Low in a switchgear cabinet, a 2 mm steel panel more than a metre wide closes off the space between the side posts. It is 292 mm high, and its middle is too limp. Design a stiffener to go behind it, one per cabinet, 150 a year.

The panel has three M6 clearance holes in a vertical line, 40, 139 and 238 mm above its lower edge. M6 × 8 screws come through them from the front, and nobody can hold nuts behind. The middle screw also clamps an earth terminal and its washer, 1.7 mm thick together.

The panel's top and bottom edges are folded rearward. Between the bends its back is flat from 4 to 288 mm above the lower edge, and the folds reach 30 mm behind that face. Stay within them. It bears nothing but an occasional knock, indoors.

Stiffness for little metal points to an angle. One leg, 30 mm wide, lies flat on the panel, and the other stands 28 mm deep, inside the 30 mm of the folds. Bent in 3 mm sheet, this has about 12,000 mm⁴ against bowing, where a flat 30 × 3 mm strip has 68.

It is 272 mm long and stops 6 mm short of the panel's bends at both ends, so it seats on flat sheet.

The screws need threads of their own, as no nut can be held. M6 tapped into 3 mm gives three full turns. The middle screw has the least to spare: 8 − 2 − 1.7 = 4.3 mm reaches the stiffener, enough to fill the thread. The hole line is 15 mm from the inside of the standing leg, so the screws' ends are free.

S235, laser cut, folded and powder coated, is ample for an indoor part with no steady load.

The model, in OpenSCAD:

```openscad
// Panel stiffener.

$fn = 96;

FRAME_T = 3;
RAIL_H = 76;
PANEL_Z0 = RAIL_H;
PANEL_Z1 = 368;
PANEL_SCREW_Z = [116, 215, 314];
eps = 0.01;

function arc(centre, r, start, end, steps = $fn / 4) =
    [for (k = [0 : steps])
        let (a = start + (end - start) * k / steps)
        centre + r * [cos(a), sin(a)]];

// The section of a sheet folded up at its right end; the inside radius is t.
module folded(t, left, right, top) {
    centre = [right - 2 * t, 2 * t];
    polygon(concat(
        [[left, 0]],
        arc(centre, 2 * t, -90, 0),
        [[right, top], [right - t, top]],
        arc(centre, t, 0, -90),
        [[left, t]]
    ));
}

difference() {
    translate([0, 0, 10])
        linear_extrude(height = PANEL_Z1 - PANEL_Z0 - 20)
            folded(FRAME_T, -12, 18, 28);

    for (z = PANEL_SCREW_Z)
        translate([0, -eps, z - PANEL_Z0])
            rotate([-90, 0, 0])
                cylinder(d = 6, h = FRAME_T + 2 * eps);
}
```
